- A padded flap closes an exoskeleton's thigh cuff. This part is the flap's outer layer and takes the pull, as the padding cannot.
- Padding: 100 mm wide, 5 mm thick, with rounded ends. A soft border of padding must stay round the part, because it lies near the other leg.
- Pivot: near one end, the flap swivels on a bush of 11.7 mm diameter. This is the datum.
- Two ratchet buckles, 58 mm apart across the flap, sit on bushes of 7.7 mm, about 195 mm from the pivot along the surface.
- From the pivot, the flap wraps the inner side of a thigh 130 to 170 mm across and ends in front of it.
- Pull: 325 N in all, from the buckles to the pivot.
- It flexes each time a patient is strapped in. 120 a year.

The panel must pull without stretching, yet give a little for different thighs, and take the stitches that join it to the padding. Polypropylene sheet of 2.5 mm does all three and stands repeated flexing. It is laser-cut flat with its holes, then bent hot over a form.

The pull is hardest on the pivot hole: 325 N on 12 × 2.5 mm is 11 MPa, about a third of what PP bears before it yields. The hole's centre lies 28 mm from the panel's end, so that it does not tear out.

The panel is 86 mm wide, which leaves a 7 mm border of padding on each side. Two bends, 30° and then a wider one of 65°, bring the buckles from the thigh's inner side round to its front. The buckle holes are 8 mm, and the corners are rounded to follow the padding's ends.

The model, in FreeCAD:

```python
"""Flap panel. The origin lies at the padding's end, on the face that meets the padding; the pivot is at x = 35.
z points toward the thigh."""

import FreeCAD as App
import Part
from FreeCAD import Vector

FLAP_W = 100
FLAP_T = 5
FLAP_EYE, FLAPS = 35, {"thigh": [64, (30, 55), 22, (65, 72), 56],  # a band: straights, and bends as (angle, inner radius)
                       "shin": [50, (60, 70), 110]}
FLAP_TONGUE = {"thigh": 0, "shin": 54}  # padding beyond the panel, which tucks in under the straps: calves of 90 to 131
FLAP_PANEL_T, FLAP_HEM = 2.5, 7  # the plastic panel on the flap carries its pull
BUCKLE_X, BUCKLE_PITCH = 24, 58
STRAP_EYE = 8
FLAP_EYE_D = 12
Y = Vector(0, 1, 0)
Z = Vector(0, 0, 1)


def holes(points, way, d, depth):
    """Holes drilled the given way."""
    return [Part.makeCylinder(d / 2, depth, p, way) for p in points]


def bend(length, angle, radius, t):
    """The move from the start of a straight to a place at that angle along the bend after it."""
    centre = radius + t if angle > 0 else -radius
    turn = App.Placement(Vector(length, 0, centre), App.Rotation(Y, -angle))
    return turn * App.Placement(Vector(0, 0, -centre), App.Rotation())


def straights(path, t):
    """Where each straight of a band starts: x along it, z up from its underside. Positive bends fold up."""
    places = [App.Placement()]
    for length, (angle, radius) in zip(path[::2], path[1::2]):
        places.append(places[-1] * bend(length, angle, radius, t))
    return places


def layer(path, t, lift, thickness, trim=(0, 0)):
    """The path of a second band that lies lift above the underside of the first, shorter by trim at its two ends."""
    other = [(step[0], step[1] + (t - lift - thickness if step[0] > 0 else lift)) if k % 2 else step for k, step in enumerate(path)]
    return [other[0] - trim[0], *other[1:-1], other[-1] - trim[1]]


def band(path, width, t, corners, start):
    """A strip of even thickness along its straights and bends, with the corners of its two ends rounded."""
    places = [start * place for place in straights(path, t)]

    def side(z):
        """The edges of the strip's long side at height z above its underside."""
        edges = []
        for k, (place, length) in enumerate(zip(places, path[::2])):
            a = place.multVec(Vector(0, -width / 2, z))
            b = place.multVec(Vector(length, -width / 2, z))
            edges.append(Part.LineSegment(a, b).toShape())
            if k < len(places) - 1:
                angle, radius = path[2 * k + 1]
                middle = place * bend(length, angle / 2, radius, t)
                edges.append(Part.Arc(b, middle.multVec(Vector(0, -width / 2, z)),
                                      places[k + 1].multVec(Vector(0, -width / 2, z))).toShape())
        return edges

    def end(place, x):
        return Part.LineSegment(place.multVec(Vector(x, -width / 2, 0)),
                                place.multVec(Vector(x, -width / 2, t))).toShape()

    profile = Part.Wire(side(0) + [end(places[-1], path[-1])] + side(t)[::-1] + [end(places[0], 0)])
    strip = Part.Face(profile).extrude(Y * width)
    for r, place, x in ((corners[0], places[0], 0), (corners[1], places[-1], path[-1])):
        spots = [place.multVec(Vector(x, y, t / 2)) for y in (-width / 2, width / 2)]
        edges = [e for e in strip.Edges if any(e.CenterOfMass.distanceToPoint(p) < 1e-3 for p in spots)]
        strip = strip.makeFillet(r, edges)
    return strip


limb = "thigh"

path = layer(FLAPS[limb], FLAP_T, -FLAP_PANEL_T, FLAP_PANEL_T, (FLAP_HEM, FLAP_HEM + FLAP_TONGUE[limb]))
panel = band(path, FLAP_W - 2 * FLAP_HEM, FLAP_PANEL_T, (40 - FLAP_HEM, 22 - FLAP_HEM),
             App.Placement(Vector(FLAP_HEM, 0, -FLAP_PANEL_T), App.Rotation()))

last = straights(FLAPS[limb], FLAP_T)[-1]
buckle_spots = [last.multVec(Vector(BUCKLE_X, side * BUCKLE_PITCH / 2, -FLAP_PANEL_T)) for side in (-1, 1)]
panel = panel.cut(holes([Vector(FLAP_EYE, 0, 0)], -Z, FLAP_EYE_D, FLAP_PANEL_T)
                  + holes(buckle_spots, last.Rotation.multVec(Z), STRAP_EYE, FLAP_PANEL_T))

result = panel
Part.show(result)
```
